Design the rotating knife of a hand-cranked mincer. It shears meat against the inner face of a hardened plate; take that face as z = 0, positive toward the feed screw.

The plate's holes are 4.5 mm across and lie from about 10 to 30 mm off the axis. The knife turns in a chamber 63.5 mm across. The feed screw's nose presses on it at z = 9.5. It is driven by a square of 11.8 mm with corners on a 15.5 mm circle, reaching from z = 9.5 down to z = 2. Seen from the feed screw, the knife turns clockwise.

It must also fit other makers' size 10 mincers: 62 mm across, 12 mm square hole. Each hole should be swept four times a turn. A jam can put 29 N·m into it. It is washed by hand, often left wet, and reground when dull. We need 20,000 a year.

Four sweeps a turn means four blades. The edge needs hardness and the wet sink needs stainless, so it is 420, investment cast, which gives the bevels without milling. The square is broached while the metal is soft; then the knife is hardened and the cutting faces are ground last.

Only a 2 mm land behind each edge touches the plate. The rest stands back 1 mm, so hand pressure on the stack goes into the cutting edges and regrinding removes little metal. The edge angle is 50 degrees.

The blades taper from 8.5 mm wide and 6.5 mm high near the hub to about 6 by 3.5 mm at the tip, as the bending falls off. At 62 mm across they clear the chamber by 0.75 mm.

The hub is 20 mm across and reaches z = 9.5. Round the 12 mm square it keeps 4 mm of wall at the flats and 1.9 mm at the corners.

The model, in FreeCAD:

```python
"""Knife."""

import math
import FreeCAD as App
import Part
from FreeCAD import Vector

KNIFE_D, KNIFE_T, KNIFE_HUB, KNIFE_SQUARE, BLADES = 62, 9.5, 20, 12, 4
BLADE_W, BLADE_H, BEVEL = (8.5, 6), (6.5, 3.5), 50  # at the hub and at the tip
LAND, RELIEF = 2, 1  # only a land behind each edge touches the plate


def blade_profile(x, w, h, stock):
    lean = 1 / math.tan(math.radians(BEVEL))
    points = [(-stock * lean, -stock), (LAND, -stock), (LAND, RELIEF), (w, RELIEF), (w - 0.5, h), (h * lean, h)]
    points.append(points[0])
    return Part.makePolygon([Vector(x, y - w / 2, z) for y, z in points])


def is_relief(face):
    return all(abs(v.Z - RELIEF) < 1e-6 for v in face.Vertexes)


def knife_blank(stock=0):
    """The lands lie on z = 0, and with stock below it; each blade's bevel rises from its leading edge."""
    root, tip = KNIFE_HUB / 2 - 2, KNIFE_D / 2 + 1
    loft = Part.makeLoft([
        blade_profile(root, BLADE_W[0], BLADE_H[0], stock),
        blade_profile(tip, BLADE_W[1], BLADE_H[1], stock),
    ], True, False)
    # a true plane for the relief, so that it joins the underside of the hub in one face
    shell = Part.makeShell([Part.Face(f.OuterWire) if is_relief(f) else f for f in loft.Faces])
    shell.sewShape()
    blade = Part.Solid(shell)

    bottom = Vector(0, 0, -KNIFE_T)
    ring = Part.makeCylinder(KNIFE_D / 2, 2 * KNIFE_T, bottom).cut(
        Part.makeCylinder(KNIFE_HUB / 2, 2 * KNIFE_T, bottom))
    knife = Part.makeCylinder(KNIFE_HUB / 2, KNIFE_T - RELIEF + stock, Vector(0, 0, RELIEF))
    for i in range(BLADES):
        angle = (i + 0.5) * 360 / BLADES
        knife = knife.fuse(blade.rotated(Vector(0, 0, 0), Vector(0, 0, 1), angle).common(ring))
    return knife


square = Part.makeBox(KNIFE_SQUARE, KNIFE_SQUARE, KNIFE_T, Vector(-KNIFE_SQUARE / 2, -KNIFE_SQUARE / 2, 0))
upright = [e for e in square.Edges if abs(e.Vertexes[0].Z - e.Vertexes[1].Z) > 1e-6]
square = square.makeFillet(1, upright)

result = knife_blank().cut(square).removeSplitter()
Part.show(result)
```
